A welded machine frame needs something at each bottom corner to take a levelling foot with an M12 stem, 80 mm long. The stem has to run up freely past the frame, and a nut locks it from below.

Take the frame's outer corner as datum. The foot's axis is 70 mm in from both outer faces. The two rails that meet there are 40 mm wide with 6 mm rounded edges, and their undersides are level, 90 mm above the floor. On an uneven floor two opposite feet may carry everything, so reckon with 2.2 kN upward on one foot. Nothing may stick out past the frame. We need 240 a year.

The axis lies 30 mm inside the rails' inner faces, so the part is a bracket across the corner. A flat plate welded under both rails is enough: 88 x 88 mm, 12 mm thick, S235, cut by laser.

Its outer edges stop 6 mm short of the frame's faces. There the tube's rounding ends, so the plate bears on flat metal and leaves a ledge for the weld. Each rail is overlapped by 34 mm.

If one rail took the whole load, the plate would bend over the edge of that rail's flat underside, 36 mm from the axis: 2.2 kN x 36 mm = 79 N m on a section of 88 x 12 mm gives 37.5 MPa. The thickness also gives the M12 thread a full diameter of engagement, about seven turns, so no welded nut is needed. Corners are rounded to 6 mm, and the plate is tumbled before welding because hands reach under here. It is coated with the frame.

CAD program (FreeCAD, mm):

```python
"""Foot plate. The origin is the foot's axis, on the plate's underside; the frame's outer corner lies at x = y = 70, and the rails rest on z = 12."""

import FreeCAD as App
import Part
from FreeCAD import Vector

TUBE_R = 6
FOOT_PLATE, FOOT_INSET, PAD_T = 100, 70, 12


def plate(w, h, t, r, at=(0, 0)):
    box = Part.makeBox(w, h, t, Vector(at[0] - w / 2, at[1] - h / 2, 0))
    upright = [e for e in box.Edges if e.BoundBox.ZLength > t / 2]
    return box.makeFillet(r, upright)


foot = plate(FOOT_PLATE - 2 * TUBE_R, FOOT_PLATE - 2 * TUBE_R, PAD_T, 6, at=(FOOT_INSET - FOOT_PLATE / 2,) * 2)
foot = foot.cut(Part.makeCylinder(12 / 2, PAD_T))

result = foot
Part.show(result)
```
